- Carries the force of an air cylinder's piston out to a tool. Heights count from the floor of the socket in the piston.
- Piston (aluminium): socket 16 mm across and 5 mm deep; below it a 10 mm hole through a 10 mm web, with a 90° countersink 14 mm wide at the far side. The joint must be airtight and permanent.
- Guide and seal: a hard-anodised 16 mm bore with an NBR lip seal, 15.3 mm across at its free lip. With the rod in, the guide ends at 68 mm.
- The tip stands at 75.5 mm with the rod in.
- Tool: M8 screw, entering at least 10 mm. A 14 mm open spanner holds the rod meanwhile.
- Loads: 804 N of push; end blows of 7,600 N inwards and 6,200 N outwards. No side load.
- Dry air, 50 mm stroke, up to 500 mm/s; 30,000 a year.

A lip seal and an anodised guide want a hard, smooth surface, so the rod is C45 bar, turned, ground, hard chromed and polished. It is 15.93 mm before plating, and the chrome brings it to 16 f8.

Riveting makes the permanent joint without a thread to lock. The 10 mm spigot swells in its hole, and its end flares to 13 mm in the countersink, 0.5 mm below the piston's face. The inward blow goes through the shoulder. The outward one hangs on the flare: 6,200 N / (π x 10 x 1.5 mm) = 132 MPa in shear, where C45 carries about 200.

The M8 thread has 13 mm of full depth. The spanner flats are 6.5 mm long and end at 69 mm, 1 mm outside the guide with the rod fully in, so their edges never run through the seal in use. The tip tapers to 13.8 mm, smaller than the seal's free lip, to lead the rod in. Behind the taper, the flats end in sharp steps almost 1 mm high, which would nick the lip at assembly. So a sleeve no wider than the rod covers the tip and fills the flats until the seal is past them.

The model, in CadQuery:

```python
"""Piston rod. Before riveting, the metal of the flare stands on the spigot's end."""

import math
import cadquery as cq

STROKE = 50
EDGE = 0.3
BODY_LENGTH = 33 + STROKE
FLOOR_Z = 4.5
SOCKET_FLOOR = 10  # the web under the rod's shoulder, which takes the blows at both ends
PISTON_Z = FLOOR_Z
ROD = 16
ROD_D = ROD - 0.07  # 16 f8 once it carries its chrome
ROD_PROJECTION = 7
TIP_D, TIP_ANGLE, TIP_R = 13.8, 30, 0.5
FLATS = 14
FLATS_LENGTH = 6.5
ROD_THREAD, ROD_PITCH, ROD_MOUTH = 8, 1.25, 8.6  # ISO 261 M8
ROD_FULL_THREAD, ROD_CORE, ROD_CORE_DEPTH, DRILL_POINT = 13, 6.8, 19, 140
ROD_THREAD_DEPTH = ROD_FULL_THREAD + 2.5 * ROD_PITCH  # with the tap's lead
SPIGOT, SPIGOT_LENGTH = 10, SOCKET_FLOOR - 0.5
FLARE_D = 13  # riveted into the piston's 90 degree countersink
SPIGOT_BLANK_D, SPIGOT_BLANK = SPIGOT - 0.04, SPIGOT_LENGTH + 0.6  # a slip fit, until riveting swells and flares it
SHOULDER_Z = PISTON_Z + SOCKET_FLOOR
ROD_LENGTH = BODY_LENGTH + ROD_PROJECTION - SHOULDER_Z
TIP_LENGTH = (ROD_D - TIP_D) / 2 / math.tan(math.radians(TIP_ANGLE))
ROD_CORE_POINT = ROD_CORE / 2 / math.tan(math.radians(DRILL_POINT / 2))


riveted = True

spigot_r = (SPIGOT if riveted else SPIGOT_BLANK_D) / 2
if riveted:
    end = [(0, -SPIGOT_LENGTH), (FLARE_D / 2, -SPIGOT_LENGTH), (spigot_r, FLARE_D / 2 - spigot_r - SPIGOT_LENGTH)]
else:
    end = [(0, -SPIGOT_BLANK), (spigot_r - EDGE, -SPIGOT_BLANK), (spigot_r, EDGE - SPIGOT_BLANK)]
core_floor = ROD_LENGTH - ROD_CORE_DEPTH
half = [*end, (spigot_r, 0), (ROD_D / 2 - EDGE, 0), (ROD_D / 2, EDGE), (ROD_D / 2, ROD_LENGTH - TIP_LENGTH), (TIP_D / 2, ROD_LENGTH),
        (ROD_CORE / 2, ROD_LENGTH), (ROD_CORE / 2, core_floor), (0, core_floor - ROD_CORE_POINT)]
rod = (
    cq.Workplane("XZ")
    .polyline(half)
    .close()
    .revolve(360, (0, 0, 0), (0, 1, 0))
    .faces(">Z")
    .edges(cq.selectors.RadiusNthSelector(-1))
    .fillet(TIP_R)
)
rod = (
    rod.faces(">Z")
    .workplane(origin=(0, 0, ROD_LENGTH))
    .cskHole(ROD_THREAD, ROD_MOUTH, 90, depth=ROD_THREAD_DEPTH)
    .pushPoints([((FLATS + ROD) / 2, 0), (-(FLATS + ROD) / 2, 0)])
    .rect(ROD, ROD)
    .cutBlind(-FLATS_LENGTH)
)

result = rod
```
